- Slows a gripper's motor 5:1 and drives the shaft that it sits on.
- Datum: the lower face of the ball bearing above it. That bearing's inner ring is 8.9 mm across; the outer ring stands still.
- Shaft: 6 mm, ending 6.8 mm below datum, with a 2 mm cross hole 1.8 mm below datum.
- Pinion: 12 teeth, module 0.4, 20°, profile shift +0.3, on an axis 14.4 mm away. Its teeth run from 3.1 to 7.2 mm below datum.
- Torque 1.6 N m at the full grip, 1,000 rpm when travelling, in lithium grease.
- It turns in a round pocket of 13.2 mm radius.
- Yearly need: 1,500.

Five to one on a 12-tooth pinion means 60 teeth. A shift of −0.3 cancels the pinion's +0.3, so the 14.4 mm centre distance holds. The tips reach 12.3 mm, 0.9 mm clear of the pocket.

The tooth force is 1.6 N m / 0.012 m = 133 N. On a 3.5 mm face that is about 240 MPa at the root with a form factor of 0.4, a load for case-hardened 16MnCr5. The face lies within the pinion's 4.1 mm, so small height errors cost no contact.

An 8.8 mm hub rises to the bearing and touches only its inner ring. It carries the 2 mm cross hole for a pin through the shaft: 1.6 N m across 6 mm puts 267 N on each shear plane. A 0.6 mm fillet joins hub and wheel. The blank is turned, the teeth are hobbed, and the bore is ground to 6.02 mm after hardening so that it slides on.

The model, in build123d:

```python
"""Spur wheel, drawn upright about its axis. The datum, the bearing's lower face, is at Z = 37.2."""

import math
from build123d import *

def polar(length, angle):
    return Vector(length * math.cos(math.radians(angle)), length * math.sin(math.radians(angle)))


SLIP = 0.02  # the bore is ground this much over 6 mm, so that it slides onto the shaft
LEAD_IN = 0.3
CHANNEL_Z = (42.2, 71)
BEARING_696 = (6, 15, 5, 8.9)
LOW_BEARING_Z = CHANNEL_Z[0] - BEARING_696[2]
PRESSURE_ANGLE = 20
WORM_FOOT_Z = 30.4
SPUR_MODULE = 0.4
WHEEL_TEETH = 60
SPUR_SHIFT = 0.3
SPUR_BACKLASH = 0.04
WHEEL_FACE = 3.5
WHEEL_HUB_D = 8.8
ROOT_R = 0.6
CROSS_PIN_D = 2
CROSS_PIN_Z = 35.4
UP = (Align.CENTER, Align.CENTER, Align.MIN)


def bore(d, depth):
    """A hole with a lead-in, down from the current locations."""
    CounterSinkHole(d / 2, d / 2 + LEAD_IN, depth, 90)


def gear_outline(module, teeth, shift, backlash, turn=0.0):
    """Involute teeth with one centred on the angle turn."""
    pitch_r, angle = module * teeth / 2, math.radians(PRESSURE_ANGLE)
    base_r, tip_r, root_r = pitch_r * math.cos(angle), pitch_r + module * (1 + shift), pitch_r - module * (1.25 - shift)
    involute = lambda a: math.tan(a) - a
    at_base = (module * (math.pi / 2 + 2 * shift * math.tan(angle)) - backlash) / (2 * pitch_r) + involute(angle)
    half = lambda r: math.degrees(at_base - involute(math.acos(min(base_r / r, 1))))
    flank, step = (root_r, (root_r + tip_r) / 2, tip_r), 360 / teeth
    with BuildSketch(mode=Mode.PRIVATE) as outline:
        with BuildLine():
            for middle in [turn + k * step for k in range(teeth)]:
                for side in (-1, 1):
                    ThreePointArc(*[polar(r, middle + side * half(r)) for r in flank])
                ThreePointArc(*[polar(tip_r, middle + side * half(tip_r)) for side in (-1, 0, 1)])
                ThreePointArc(polar(root_r, middle + half(root_r)), polar(root_r, middle + step / 2), polar(root_r, middle + step - half(root_r)))
        make_face()
    return outline.sketch


with BuildPart() as wheel:
    with BuildSketch(Plane.XY.offset(WORM_FOOT_Z)):
        add(gear_outline(SPUR_MODULE, WHEEL_TEETH, -SPUR_SHIFT, SPUR_BACKLASH, 180 / WHEEL_TEETH))
    extrude(amount=WHEEL_FACE)
    with Locations((0, 0, WORM_FOOT_Z)):
        Cylinder(WHEEL_HUB_D / 2, LOW_BEARING_Z - WORM_FOOT_Z, align=UP)
    fillet(wheel.edges().filter_by(lambda e: e.is_closed).sort_by(Axis.Z)[0], ROOT_R)
    with Locations((0, 0, LOW_BEARING_Z)):
        bore(BEARING_696[0] + SLIP, LOW_BEARING_Z)
    with Locations(Pos(0, 0, CROSS_PIN_Z) * Rot(0, 90, 0)):
        Hole(CROSS_PIN_D / 2)

result = wheel.part
```
